A freezer's right door closes itself: a spring pushes a cam down onto a fixed cross pin, and the cam turns with the door.

Heights are from the cross pin's axis, door shut.

- Guide: a square tube in the door, 22 mm inside. It turns the cam, which slides in it.
- Fixed shaft: 12 mm, upright, in the tube's middle. The cross pin is hardened, 5 mm thick, and sticks out 4 mm on both sides. With the door shut it points squarely at two of the tube's walls.
- Spring: 20 mm outside, 13.2 mm inside, standing on the cam at +15.2 mm. It presses with 400 N and gains 13.7 N per mm of lift.
- A bush ends at -15 mm.
- Seen from above, the door opens anticlockwise.
- Closing torque when shut: 3 N·m before friction.
- It must drive the door from 80° or less, and hold it at its 115° stop.
- Greased once, for life.
- 1,500 a year.

The cam turns spring force into closing torque through two opposite ramps, one for each end of the pin. A lead of 48 mm a turn gives 400 x 48 / 2π = 3.1 N·m. At the pin's mean radius of 8 mm that is a slope of about 44°, far too steep for greased steel to stick.

The ramps lift the cam 11.3 mm. They drive fully to about 80° and fade out by about 90°, where the pin reaches the flat underside. At 115° a notch 0.6 mm deep holds the door.

Across its width each ramp is hollowed to follow the round pin. A plain helix would touch it at one point and wear there.

The body is 21.4 mm square, with 0.3 mm of play on each side in the tube, and has a 12.4 mm bore. Its 24 mm height keeps it from tilting and jamming.

Such ramps are awkward to mill, so the cam is investment-cast in 42CrMo4, then hardened to withstand the hard pin.

The part in CadQuery (millimetres):

```python
"""Right cam. Turns with the door and climbs the fixed cross pin on two greased ramps; past them a notch holds the door wide open.

z = 0 is the cam's underside, 8.8 mm below the cross pin's axis when the door is shut; the pin then lies along X.
"""

from math import hypot, pi
import cadquery as cq

PIN_D = 12
SWING = 115
TUBE = 25
CAM_H = 24
CAM_BORE = PIN_D / 2 + 0.2
CAM_LEAD = 48
CAM_RAMP = 96
NOTCH_R = 8
NOTCH = 0.6


def pin_rise(r):
    """How far over the cross pin's axis the ramp lies, at radius r."""
    return 2.5 * hypot(1, CAM_LEAD / (2 * pi * r))


lead = cq.Wire.makeHelix(CAM_LEAD, CAM_LEAD * (CAM_RAMP + 30) / 360, 11)
ramp = (
    cq.Workplane("XZ")  # hollowed, so that the round pin bears along its length
    .spline([(r, pin_rise(r) - pin_rise(CAM_BORE)) for r in (5, CAM_BORE, 8, 10, 13, 17)])
    .lineTo(17, -20)
    .lineTo(5, -20)
    .close()
    .sweep(lead, isFrenet=True)
)

notch = (
    cq.Workplane("YZ")
    .circle(NOTCH_R)
    .extrude(TUBE, both=True)
    .rotate((0, 0, 0), (0, 0, 1), -SWING)
    .translate((0, 0, NOTCH - NOTCH_R))
)

part = (
    cq.Workplane("XY")
    .box(TUBE - 3.6, TUBE - 3.6, CAM_H, centered=(True, True, False))
    .edges("|Z")
    .fillet(4)
    .faces(">Z")
    .workplane()
    .hole(2 * CAM_BORE)
)
for angle in (-CAM_RAMP, 180 - CAM_RAMP):
    part = part.cut(ramp.rotate((0, 0, 0), (0, 0, 1), angle))

result = part.cut(notch)
```
